Turning the key of a cabinet lock has to push a spring-loaded ledge down and so free the handle. Design the part between the key core and that ledge.

Datum is the core's rear face, on the axis of its plug. The plug has two 2.7 mm holes, 10 mm deep, 3.3 mm to each side of the axis. The handle's wall behind the core has a recess 13.4 mm across and 1.5 mm deep, with an 84° slot centred on top, out to 8.9 mm radius, to limit the key's turn to 60°, clockwise as seen from the key's side. A bore follows, 9.9 mm narrowing to 9.7 mm, through to 3.5 mm behind the datum.

The ledge lies 0.7 mm below the axis, from 7.6 to 9.5 mm behind the datum, where a wall rises. It must go down at least 2.7 mm, against 8 N at most. Indoor use, 10,000 a year.

The ledge needs a stroke, not a full turn, so the working end is a half disc of 4.75 mm radius with its flat on the axis. At rest the flat clears the ledge by 0.7 mm. After 60° its corner has dropped 4.75 x sin 60° = 4.1 mm, which leaves about 3.3 mm of push once gap and draft are taken off.

Two prongs, 2.6 mm across and 8 mm long, take the turn from the plug. A 13 mm flange sits in the recess and carries a 24° tooth; in the 84° slot that gives the 60° limit.

The 9.5 mm hub runs in the bore and stands 1.5 mm out behind the wall, room for a push-on ring. The half disc ends at 9 mm, 0.5 mm short of the ledge's wall.

With 8 N at 4.75 mm, the ledge asks for only 0.04 N·m. The hand sets the load, as it can turn the key hard against the stop. Taking 1.5 N·m for that, the tooth bears about 200 N at 7.6 mm radius, which bends its 2.7 x 1.3 mm root with 200 x 1.1 / (1.3 x 2.7² / 6) = 139 MPa. Each prong is sheared with 1500 / 6.6 / 5.3 = 43 MPa. Die-cast zinc yields at about 210 MPa, so it holds, and the flange makes a natural parting line.

CAD program (CadQuery, mm):

```python
"""Key cam. About the plug's axis, at rest."""

import math

import cadquery as cq

DRAFT = 1
PLAY = 0.2
CORE_FACE = 10
CORE_L = 32
CORE_BACK = CORE_FACE - CORE_L
BARREL_END = -25.5
KEY_TURN = 60
HUB_D, HUB_FLANGE_D, HUB_FLANGE_T, HUB_PROUD, LOBE_L = 9.5, 13, 1.3, 1.5, 4
PRONG_D, PRONG_L, PRONG_Y, TOOTH_R, TOOTH_ANGLE = 2.6, 8, 3.3, 8.7, 24


def depth(x):
    """A workplane square to the plug's axis; its axes are y and z."""
    return cq.Workplane("YZ", origin=(x, 0, 0))


def sector(plane, radius, middle, angle):
    """Sketches a slice of a disc about the origin; middle is measured anticlockwise from straight up."""
    angles = [math.radians(middle + k * angle / 2) for k in (-1, 0, 1)]
    a, b, c = [(-radius * math.sin(t), radius * math.cos(t)) for t in angles]
    return plane.moveTo(0, 0).lineTo(*a).threePointArc(b, c).close()


seat, end = -HUB_FLANGE_T - PLAY, BARREL_END - CORE_BACK - HUB_PROUD

flange = depth(seat).circle(HUB_FLANGE_D / 2).extrude(HUB_FLANGE_T)
tooth = sector(depth(seat), TOOTH_R, KEY_TURN / 2, TOOTH_ANGLE).extrude(HUB_FLANGE_T)
hub = depth(seat).circle(HUB_D / 2).extrude(end - seat)
lobe = (
    cq.Workplane("ZY", origin=(end, 0, 0))
    .moveTo(0, -HUB_D / 2)
    .threePointArc((HUB_D / 2, 0), (0, HUB_D / 2))
    .close()
    .extrude(LOBE_L, taper=DRAFT)
)
prongs = (
    depth(-PLAY)
    .pushPoints([(-PRONG_Y, 0), (PRONG_Y, 0)])
    .circle(PRONG_D / 2)
    .extrude(PRONG_L, taper=DRAFT)
)

result = flange.union(tooth).union(hub).union(lobe).union(prongs)
```
